Leakage oil from the pumps and motors of a tracked mower returns to its tank by a hose, and needs a fixed connection in the tank's upright 4 mm steel wall, where a 16.4 mm hole is cut. The hose ends in a cutting-ring union for 16 mm tube to ISO 8434-1, whose nut covers the last 17 mm and must be reached with a spanner; the oil is hot but nearly without pressure, the joint is shaken by the engine, and 300 are needed a year.

The union fixes the outside at 16 mm, so the connection can be a plain piece of tube welded into the wall. A machined stud would add threads and a seal for no gain at this pressure.

I saw it 55 mm long from 16 × 2 mm S235 tube. The 2 mm wall supports the cutting ring as it bites, and leaves a 12 mm bore for the leakage.

It stands 4 mm into the tank and 47 mm out. The nut takes 17 of those, which leaves 30 mm between nut and wall for the weld and the spanner. Both ends are square, so the tube can seat fully in the union. There is no bend, flange or thread, and the saw is the only machine it needs before welding.

CAD program (CadQuery, mm):

```python
"""Leak pipe."""

import cadquery as cq

LEAK_D = 16
LEAK_WALL = 2
LEAK_L = 55


def make_leak_pipe():
    return plain_ring(LEAK_D - 2 * LEAK_WALL, LEAK_D, LEAK_L)


def plain_ring(bore, d, height):
    return cq.Workplane("XY").circle(d / 2).circle(bore / 2).extrude(height)


result = make_leak_pipe()
```
